Our machine's bridge is a hollow aluminium beam, 1,130 mm long, with two steel guide rails screwed on top. When the shop warms up, the aluminium grows more than the steel and the beam bows. Please design a part to go inside, one under each rail, that cancels this.

Each rail has 185 mm² of steel, is 910 mm long, and has its centroid 56 mm above the beam's own. The hollow is 76 mm wide and 96 mm high, and its floor is 6 mm thick, with the floor's upper face 57 mm below the beam's centroid.

M8 bolts that hold the beam to its saddles come up through that floor, 520 and 550 mm either side of the middle, on a line 12 mm from the hollow's outer wall. The floor is too thin for their threads, so your part should take them. 400 a year.

What bows the beam is steel on one side only, so the cure is as much steel on the other side. The measure is area times distance from the beam's centroid. The rail has 185 x 56 = 10,400 mm³. A flat of 20 x 10 mm on the hollow's floor lies 52 mm below the centroid and has 200 x 52 = 10,400 mm³. The two cancel.

Bright flat steel comes in that size, so the bar is only sawn, drilled, tapped and zinc plated. It must follow the aluminium's strain along its length, so it is bonded to the floor, and six M4 screws draw it down while the adhesive sets. With holes for these screws under the rear bar only, nothing would draw down the front bar over the 1,040 mm between its inner M8 bolts. So I have asked the beam's designer for six 4.5 mm holes under the front bar too, 64, 192 and 320 mm either side of the middle, on the line of the M8 bolts, and for six more M4 x 12 button screws. They pass the 6 mm floor and hold in 6 mm of the bar, as at the rear, so both bars are the same part.

At 1,126 mm the bar is longer than the rail, because it also serves as the nut for four M8 bolts near the beam's ends. Its 10 mm thickness gives them a full thread. The cost is some unbalanced steel in the last 108 mm at each end, outside the rail.

CAD program (build123d, mm):

```python
"""Balance bar. Steel opposite each rail, so that warmth doesn't bow the beam; it also takes the saddles' bolts."""

from build123d import *

Z = Vector(0, 0, 1)
CUT = Mode.SUBTRACT
STANDING = (Align.CENTER, Align.CENTER, Align.MIN)
SIDES = (1, -1)
BEAM_L = 1130
BAR_W = 20
BAR_T = 10
BAR_SCREWS_X = [s * x for s in SIDES for x in (64, 192, 320)]
BEAM_BOLT_X = (520, 550)


def about(size, middle=0):
    return middle - size / 2, middle + size / 2


def block(x, y, z, mode=Mode.ADD):
    """A box between these limits."""
    with Locations(tuple(sum(span) / 2 for span in (x, y, z))):
        Box(*(abs(b - a) for a, b in (x, y, z)), mode=mode)


def pegs(points, way, d, length, mode=Mode.ADD):
    """A cylinder that starts at each point."""
    with Locations(*(Plane(p, z_dir=way) for p in points)):
        Cylinder(d / 2, length, align=STANDING, mode=mode)


def holes(points, way, d, depth, sink_d=0, sink=0):
    """A hole from each point, counterbored if a size is given."""
    pegs(points, way, d, depth, CUT)
    if sink_d:
        pegs(points, way, sink_d, sink, CUT)


with BuildPart() as part:
    block(about(BEAM_L - 4), about(BAR_W), about(BAR_T))
    holes([(s * x, 0, -BAR_T / 2) for s in SIDES for x in BEAM_BOLT_X], Z, 8, BAR_T)
    holes([(x, 0, -BAR_T / 2) for x in BAR_SCREWS_X], Z, 4, BAR_T)

result = part.part
```
